A translucent plastic wing blade, 0.8 mm thick, is carried by two spring-steel strips, one above and one below, which leave the arm's root 5 mm apart. A pair of these parts, one on each face of the blade, spreads the strips' grip. Taking the locating pin, 3 mm in diameter, as the datum, M3 screws pass 28 mm to either side along the arm. The strips are 10 mm wide there and run from 40 mm inboard to 36 mm outboard. The blade is flat for only 10 mm on each side of the arm's centreline. A person holding the wing can load the grip with 37 N. It is in full view from below; 144 a year.

Steel strips straight on thin plastic would mark it and crease it at their ends. A softer, stiff pad in between is needed, and bamboo does that at little weight and looks right from below. It is cut by laser along the grain, so the long way is the strong way, then oiled.

The pad is 18 mm wide: nearly twice the strip, yet inside the blade's 20 mm flat. It is 86 mm long and runs 10 mm past the strips' outer ends, so the blade bends over wood and not over a steel edge.

At 2.5 mm thick, two pads and the blade make 5.8 mm, close to the 5 mm at the root, so the strips run almost parallel. Screw holes are 3.4 mm. The pin's hole is drilled to 3 mm, because the pin fixes the pad between the strips.

The model, in FreeCAD:

```python
"""Blade holder. The origin lies on the arm's centreline, 65 mm inboard of the locating pin; x runs outboard, and z = 0 is one face of the pad."""

import FreeCAD as App
import Part
from FreeCAD import Vector

M3_CLEAR = 3.4
HOLDER_START, HOLDER_L, HOLDER_W, HOLDER_T = 25, 86, 18, 2.5
HOLDER_SCREWS = (37, 93)
HOLDER_PIN = sum(HOLDER_SCREWS) / 2
ARM_PIN = 3


def holder_blank():
    blank = Part.makeBox(HOLDER_L, HOLDER_W, HOLDER_T, Vector(HOLDER_START, -HOLDER_W / 2, 0))
    corners = [e for e in blank.Edges if e.BoundBox.ZLength > HOLDER_T / 2]
    blank = blank.makeFillet(2, corners)
    screws = [Part.makeCylinder(M3_CLEAR / 2, HOLDER_T + 2, Vector(u, 0, -1)) for u in HOLDER_SCREWS]
    return blank.cut(screws)


holder = holder_blank()
holder = holder.cut(Part.makeCylinder(ARM_PIN / 2, HOLDER_T + 2, Vector(HOLDER_PIN, 0, -1)))

result = holder
Part.show(result)
```
